Inside a crawler's gearbox, a worm wheel must drive the axle either way, yet let it run free after a short reversal. Two hardened rollers, 5 × 8 mm, do the coupling. Design the ring that joins them to the wheel.

Datum: the wheel's middle plane; z along the axle, in mm. The wheel is bronze, bore 25 H7, from z = −5 to 5. A bronze bush, 18.02 outside, fits inside the ring from z = −5 to 7.5 and runs on the axle. The axle's collar is 20 in diameter from z = 7.6 to 15.6. It has two opposite notches, 6 in diameter, centred 11.15 from the axis, in which the rollers sit to drive. To run free, the rollers must lift fully clear of the collar. A cage, 24.5 outside, holds them and enters from the far end.

Working torque is 4.5 N·m; a stall cannot exceed 10 N·m. It runs in grease at up to 80 °C. We need 300 a year.

Lifted rollers need their centres beyond 10 + 2.5 = 12.5 mm, so the pockets let them out to 12.8 mm. Each of the two pockets has a flat ramp at 30 degrees on either side, one for ahead and one for astern.

On a ramp the push acts 5.6 mm off the axis. At 10 N·m each roller carries 10,000/2/5.6, about 900 N. Over 7 mm of contact that is roughly 1,400 MPa, which calls for bearing steel. I use 100Cr6: turned, ramps milled, hardened, then the seats ground.

The outside is 38 mm, which leaves 3.7 mm behind the deepest corner of a pocket. The step down to the wheel's seat is also the shoulder it is pressed against. That seat is 25.05 mm. The H7 bore may take 0.021 mm of the grip and heating to 80 °C about 0.009 mm, so 0.02 mm remains. The 24.8 mm bore clears the cage.

CAD program (FreeCAD, mm):

```python
"""Clutch race. The wheel's middle plane, the brief's z = 0, lies at z = -8 here."""

from math import asin, atan2, cos, degrees, pi, radians, sin, sqrt

import FreeCAD as App
import Part
from FreeCAD import Vector

WORM_M = 1.5
STARTS = 2
WHEEL_Z = 30
WORM_D = 16.2
WHEEL_W = 10
WHEEL_BORE = 25
WHEEL_GRIP = 0.05
HELIX = degrees(asin(STARTS * WORM_M / WORM_D))
WORM_PITCH = pi * WORM_M / cos(radians(HELIX))
WHEEL_D = WHEEL_Z * WORM_PITCH / pi
WORM_AT = (-8, (WHEEL_D + WORM_D) / 2)
CLUTCH_X = (-0.4, 7.6)
ROLLER, NOTCH_AT, NOTCH_D, RAMP_ANGLE, RAMP_TOP, WHEEL_TURN = (5, 8), 11.15, 6, 30, 12.8, 18
RACE_D = 38
RACE_BORE = 24.8
BUSH_SEAT = 18
WHEEL_X, RACE_FLOOR = (WORM_AT[0] - WHEEL_W / 2, WORM_AT[0] + WHEEL_W / 2), CLUTCH_X[0] - 0.1


def polar(r, angle, about=(0, 0)):
    return about[0] + r * cos(radians(angle)), about[1] + r * sin(radians(angle))


ROLLER_AT = polar((NOTCH_D - ROLLER[0]) / 2 - 0.01, 180 - RAMP_ANGLE, (NOTCH_AT, 0))  # driving ahead, it bears 1.6 below the notch's lip


def turned(*points):
    """Revolves an outline of (diameter, z) about z."""
    outline = [Vector(d / 2, 0, z) for d, z in points]
    face = Part.Face(Part.makePolygon(outline + outline[:1]))
    return face.revolve(Vector(0, 0, 0), Vector(0, 0, 1), 360)


def ramps():
    """Two pockets, each with a ramp for driving ahead and one for astern: the room round the way of a roller's centre."""
    seat, way = Vector(*ROLLER_AT, 0), Vector(*polar(1, 90 - RAMP_ANGLE), 0)
    rise = sqrt(RAMP_TOP ** 2 - seat.Length ** 2 + seat.dot(way) ** 2) - seat.dot(way)
    ends = [seat + way * along for along in (-1.5, rise)]
    foot, top = [polar(p.Length, degrees(atan2(p.y, p.x)) - WHEEL_TURN) for p in ends]
    corners = [Vector(x, y, RACE_FLOOR) for x, y in (foot, top, (top[0], -top[1]), (foot[0], -foot[1]))]
    face = Part.Face(Part.makePolygon(corners + corners[:1]))
    pocket = face.makeOffset2D(ROLLER[0] / 2 + 0.01).extrude(Vector(0, 0, RACE_D))
    return pocket, pocket.rotated(Vector(0, 0, 0), Vector(0, 0, 1), 180)


(low, high), seat = WHEEL_X, WHEEL_BORE + WHEEL_GRIP
race = turned((BUSH_SEAT, low), (seat - 0.6, low), (seat, low + 0.8), (seat, high), (RACE_D, high), (RACE_D, CLUTCH_X[1]),
              (RACE_BORE, CLUTCH_X[1]), (RACE_BORE, RACE_FLOOR), (BUSH_SEAT, RACE_FLOOR))
for pocket in ramps():
    race = race.cut(pocket)

result = race.removeSplitter()
Part.show(result)
```
